This is the leg of a toy robot on skates, the same for left and right: 120,000 a year. Heights run along the leg from the underside of the hip.

The trunk grips it in 8.42 mm bores, in the hip's floor (0 to 1.9 mm) and in a 1.5 mm bulkhead at 8.5 mm. From 13.5 to 22 mm it lies between a front and a back face 6 mm apart, crossed by a 2.6 mm screw at 18 mm. The skate's ankle is at −36.6 mm, with its top tilted 7° outward to the leg, a 2.05 mm wall and a bore of 8.42 mm. Inside, in a 1.2 mm web at −47.8 mm, its halves close on a slot 2.36 mm wide and, from toe to heel, 14.8 mm long.

Two loose rings of 11.6 mm bore go on from the top. They must stop at −32 mm and slide freely up to the hip. The skate may be pulled with 90 N in any direction, 64 mm below the hip. Neither end may turn or work loose.

Bending at the hip decides this part. The leg is fully round there, 8.5 mm with a small core hole, and has a section modulus of 59 mm³. So 90 × 64 / 59 gives 98 MPa, more than twice what ABS bears. Nylon with 30 per cent glass takes about 110 MPa when moist, so the margin is thin and has to be tested.

The core is two pins that meet 14 mm below the hip: about 5.8 mm wide from the foot, but only 3.8 mm from the top, where the moment is greatest. Without them the rod would sink.

Flanges of 11 mm lie inside the hip's floor, under the bulkhead and on both sides of the ankle's wall, and stop the leg from sliding. Flats at the top and a 14 mm blade at the foot stop it from turning. A collar of 14.4 mm holds the rings up; the upper one, at 11.2 mm, lets them pass.

CAD program (CadQuery, mm):

```python
"""Leg. About Z, with z = 0 at the hip; the ankle's faces lean by the splay, so that the skate stands level."""

from math import cos, radians, tan
import cadquery as cq

WALL = 1.9
RIB_DRAFT = 0.7  # degrees, on the blade and the screw's hole
CROWN = tan(radians(2))  # the ends of drums that lie in a parting plane are shallow cones, for draft
LEAD_IN = 0.4  # chamfers on the rod's ends and on the flanges inside the hip and the ankle
CLEAR_D = 2.9
HIP_Z = 70.2
LEG_SPLAY = 7
LEG_R, TOP_COLLAR_R, TOP_COLLAR, LOW_COLLAR_R, LOW_COLLAR = 4.25, 5.6, (-4.6, -2), 7.2, (-34.7, -32.1)
LEG_ENDS, LEG_FLANGE_R, LEG_FLANGE_T = (-50.5, 22), 5.5, 1.7
HIP_RIB_H = 8.5
HIP_RIB_T = 1.5
LEG_BORES, LEG_BORE_STEP = (2.9, 1.9), -14  # the radii at its foot and its top, and where the two core pins meet
HIP_SCREW_H = 18
LEG_FLATS = 6
LEG_FLATS_H = 13.5
LEG_KEY_L, LEG_KEY_T, LEG_KEY_H = 14, 2.4, 4  # the blade at its foot, which the skate's halves clamp
ANKLE_Z = 33.9
SKATE_WALL = 2.05  # the ankle's wall, between two flanges
SIDES = (-1, 1)


def drum(r, low, high, edge):
    """A round body about Z with crowned ends; low and high are the heights of its rims."""
    points = [(0, low - r * CROWN), (r, low), (r, high), (0, high + r * CROWN)]
    section = cq.Sketch().polygon(points + points[:1]).vertices(">X")
    section = section.fillet(edge) if edge > LEAD_IN else section.chamfer(edge)
    return cq.Workplane("XZ").placeSketch(section.reset()).revolve(360, (0, 0), (0, 1))


def post(r, length, side, z):
    """A core pin for a hole across the leg, growing from the leg's axis toward its root."""
    return cq.Solid.makeCone(r, r + length * tan(radians(RIB_DRAFT)), length, cq.Vector(0, 0, z), cq.Vector(0, side, 0))


def rib(width, thickness, length, y, z):
    """A rib with its top at y, growing toward its root."""
    grow = 2 * length * tan(radians(RIB_DRAFT))
    return (
        cq.Workplane("XZ", origin=(0, y, z))
        .rect(width, thickness)
        .workplane(offset=length)
        .rect(width + grow, thickness + grow)
        .loft()
    )


def leg_bores():
    """From the foot and from the top."""
    (low, high), (low_r, high_r), slope = LEG_ENDS, LEG_BORES, tan(radians(0.6))
    return [
        cq.Workplane("XZ")
        .polyline([(0, end), (r, end), (r - abs(end - LEG_BORE_STEP) * slope, LEG_BORE_STEP), (0, LEG_BORE_STEP)])
        .close()
        .revolve(360, (0, 0), (0, 1))
        for end, r in ((low - 1, low_r), (high + 1, high_r))
    ]


level = cq.Location((0, 0, -(HIP_Z - ANKLE_Z) / cos(radians(LEG_SPLAY))), (0, 1, 0), LEG_SPLAY)
(low, high), under_rib = LEG_ENDS, HIP_RIB_H - HIP_RIB_T / 2 - 0.2

leg = (
    cq.Workplane("XY", origin=(0, 0, low))
    .circle(LEG_R)
    .extrude(high - low)
    .edges("%CIRCLE")
    .chamfer(LEAD_IN)
)
for s in SIDES:
    flat = s * LEG_FLATS / 2
    leg = leg.cut(
        cq.Workplane("YZ")
        .polyline([(flat, LEG_FLATS_H), (flat + s * 2, LEG_FLATS_H - 2), (flat + s * 2, high + 1), (flat, high + 1)])
        .close()
        .extrude(LEG_R, both=True)
    )

leg = (
    leg.union(drum(TOP_COLLAR_R, *TOP_COLLAR, 0.7))
    .union(drum(LOW_COLLAR_R, *LOW_COLLAR, 0.6))
    .union(drum(LEG_FLANGE_R, WALL + 0.05, WALL + LEG_FLANGE_T, LEAD_IN))
    .union(drum(LEG_FLANGE_R, under_rib - LEG_FLANGE_T, under_rib, LEAD_IN))
    .union(drum(LEG_FLANGE_R, 0.26, 2.7, 0.2).val().moved(level))
    .union(drum(LEG_FLANGE_R, -SKATE_WALL - LEG_FLANGE_T, -SKATE_WALL - 0.05, LEAD_IN).val().moved(level))
)

key = rib(LEG_KEY_T, LEG_KEY_H, LEG_KEY_L / 2 - 1, LEG_KEY_L / 2, low + 0.6 + LEG_KEY_H / 2)
leg = leg.union(key).union(key.mirror("XZ"))

for s in SIDES:
    leg = leg.cut(post(CLEAR_D / 2, LEG_R, s, HIP_SCREW_H))
for bore in leg_bores():
    leg = leg.cut(bore)

result = leg
```
